A small brushed motor drives a nylon gear wheel in a robot vacuum's brush gearbox, and needs a pinion for a 5:1 reduction; 200,000 are made a year. The wheel has 60 teeth of module 0.5 with a profile shift of −0.3, runs 18 mm from the motor's axis and lies between 5.2 and 8.2 mm from the motor's face, give or take 0.4 mm of end float. The motor's 2 mm shaft is knurled over its last 5 mm and ends 9.5 mm from that face, a mounting plate fills the first 1.8 mm, and the torque is 2 mN m at 4,250 rpm and 12 mN m at stall.

Five to one against 60 teeth means 12 teeth. With so few, a plain 20° tooth would be undercut, so the profile is shifted by +0.3; this matches the wheel's −0.3 and keeps the 18 mm centre distance.

The pinion is 4.8 mm long and sits from 4.2 to 9 mm. It overlaps the 3 mm wheel by about a millimetre at each end, so the wheel's float never takes it off the teeth. All but 0.3 mm of that length grips the shaft's knurl. The bore is 1.98 mm, a press fit that the line can make with a hand press.

Under the tooth roots 1.5 mm of wall remains, which takes the press without a metal insert. Tooth force is small: 12 mN m / 3 mm = 4 N at stall. Acetal runs well against the nylon wheel, and the moulded pinion needs no cutting. Its grip at stall is still to be tested.

CAD program (CadQuery, mm):

```python
"""Motor pinion. The motor's face is at z = 40.8 and its shaft points down, toward -z."""

import math
import cadquery as cq

MOTOR_SHAFT = 2
MOTOR_KNURL = 0.02
PRESSURE_ANGLE, SHIFT, BACKLASH = 20, 0.3, 0.16
PINION_TEETH = 12
FINE_MODULE = 0.5
GEAR_Z = 28.2
GEAR_W = 4


def polar(r, angle):
    return r * math.cos(math.radians(angle)), r * math.sin(math.radians(angle))


def teeth(module, count, shift=0):
    """Involute teeth, the first one on +x."""
    alpha, pitch_r = math.radians(PRESSURE_ANGLE), module * count / 2
    base_r, tip_r, root_r = pitch_r * math.cos(alpha), pitch_r + module * (0.95 + shift), pitch_r - module * (1.25 - shift)
    at_pitch = (math.pi / 2 + 2 * shift * math.tan(alpha) - BACKLASH) / count + math.tan(alpha) - alpha

    def flank(k, r, side):
        roll = math.acos(min(base_r / r, 1))
        return polar(r, 360 * k / count + side * math.degrees(at_pitch - math.tan(roll) + roll))

    middle_r = (base_r + tip_r) / 2
    sketch = cq.Workplane("XY").moveTo(*flank(0, root_r, -1))
    for k in range(count):
        if k > 0:
            sketch = sketch.lineTo(*flank(k, root_r, -1))
        sketch = (
            sketch.lineTo(*flank(k, base_r, -1))
            .threePointArc(flank(k, middle_r, -1), flank(k, tip_r, -1))
            .lineTo(*flank(k, tip_r, 1))
            .threePointArc(flank(k, middle_r, 1), flank(k, base_r, 1))
            .lineTo(*flank(k, root_r, 1))
        )
    return sketch.close()


bore = MOTOR_SHAFT - MOTOR_KNURL

# The bore has a 0.35 mm lead-in at the motor's end.
result = (
    teeth(FINE_MODULE, PINION_TEETH, SHIFT)
    .extrude(GEAR_W + 0.8)
    .translate((0, 0, GEAR_Z + GEAR_W - 0.4))
    .faces(">Z")
    .workplane(origin=(0, 0, 0))
    .cskHole(bore, bore + 2 * 0.35, 90)
)
```
